Where glass enters a conveyor lane, a belt runs round an idler at hand height, and this guard keeps fingers out from the front and below. Two side plates, 10 mm thick and 60 mm apart over their outer faces, end 52 mm ahead of the idler's axis; their lower edges lie 34 mm below the axis as far as 20 mm behind it, then slope down and are 44 mm below the axis at 40 mm behind it. The belt is 25 mm wide and runs midway between the plates; its outer radius is 41 mm, and the idler can move 10 mm forward. Two M5 tensioning screws, level with the axis and 50 mm apart, pull forward with 400 N each and need a seat in front of the plates. Glass passes 41 mm above the axis. Make 120 a year.

An L of sheet covers both open sides, and a lip along each side of its floor closes the slots under the plates. That makes three bends. I use 2 mm DC01 steel, laser-cut, folded, tumbled so that no edge cuts a hand, and powder coated.

The front lies flat on the two plates. With the idler fully forward the belt reaches 51 mm, which leaves 1 mm. The floor's inner face is 44 mm below the axis, 3 mm clear of the belt, and stops 30 mm behind it, before the plates' edges come down to its level.

Under the idler the plates' edges are only 34 mm below the axis, so a flat floor would leave a slot 10 mm high open on each side above it. The belt runs onto the idler there with its edge 17.5 mm in, and ISO 13857 asks for 80 mm behind such a slot. So a lip is folded up along each side of the floor, flush with the plates' outer faces and ending 1 mm under their edges: 9 mm above the floor's inner face as far as 20 mm behind the axis, then sloping to 4 mm at the floor's end.

Where each lip meets the front, a 4 mm notch lets both bends be folded, and a slot 2 mm wide stays open above it. For openings up to 4 mm the standard asks for 2 mm, and the belt's edge lies 13.5 mm behind the notch.

The tensioning screws hold the guard as well, so it needs none of its own. Each head presses the sheet straight against a plate: 400 N on a ring of 8.5 by 5.5 mm is 12 MPa, with no bending.

It is 60 mm wide, flush with the plates, and its top ends 34 mm above the axis, 7 mm under the glass.

The part in CadQuery (millimetres):

```python
"""Idler guard. Closes the lane's nose from the front and from below; the tensioning screws bear on it.

The origin lies on the idler's axis, which runs along z; x runs back and y up."""

import cadquery as cq

CLEAR = {3: 3.4, 4: 4.5, 5: 5.5, 6: 6.6, 8: 9, 10: 11}  # ISO 273 medium
THICK = 2
CELL = 40
LANE_PLATE_T = 10
IDLER_NOSE = 52
GUARD = (30, -46, 34)  # round the idler: how far back, its floor, its top
GUARD_LIP = (-35, 20, -40)  # along the floor's sides, 1 under the plates' edges: its top, how far back that runs level, where it ends

(back, floor, top), front = GUARD, -IDLER_NOSE - THICK
(lip, knee, end), half, bend = GUARD_LIP, CELL / 2 + LANE_PLATE_T, 2 * THICK

# notched at the corners, where the bends meet
guard = (
    cq.Workplane("XY")
    .moveTo(front, top)
    .lineTo(front, floor + bend)
    .tangentArcPoint((front + bend, floor), relative=False)
    .lineTo(back, floor)
    .lineTo(back, floor + THICK)
    .lineTo(front + bend, floor + THICK)
    .tangentArcPoint((front + THICK, floor + bend), relative=False)
    .lineTo(front + THICK, top)
    .close()
    .extrude(half - bend, both=True)
)
plate = (
    cq.Workplane("XY")
    .polyline([(front, floor + bend), (front + THICK, floor + bend), (front + THICK, top), (front, top)])
    .close()
    .extrude(half, both=True)
)
lips = (
    cq.Workplane("YZ", origin=(front + bend, 0, 0))
    .moveTo(lip, half)
    .lineTo(floor + bend, half)
    .tangentArcPoint((floor, half - bend), relative=False)
    .lineTo(floor, bend - half)
    .tangentArcPoint((floor + bend, -half), relative=False)
    .lineTo(lip, -half)
    .lineTo(lip, THICK - half)
    .lineTo(floor + bend, THICK - half)
    .tangentArcPoint((floor + THICK, bend - half), relative=False)
    .lineTo(floor + THICK, half - bend)
    .tangentArcPoint((floor + bend, half - THICK), relative=False)
    .lineTo(lip, half - THICK)
    .close()
    .extrude(back - front - bend)
)
guard = guard.union(plate).union(lips)

# the lips follow the plates' edges down
slope = cq.Workplane("XY").polyline([(knee, lip), (back, end), (back, lip)]).close().extrude(half, both=True)
screws = (
    cq.Workplane("YZ", origin=(front, 0, 0))
    .rarray(1, CELL + LANE_PLATE_T, 1, 2)
    .circle(CLEAR[5] / 2)
    .extrude(THICK)
)
result = guard.cut(slope).cut(screws)
```
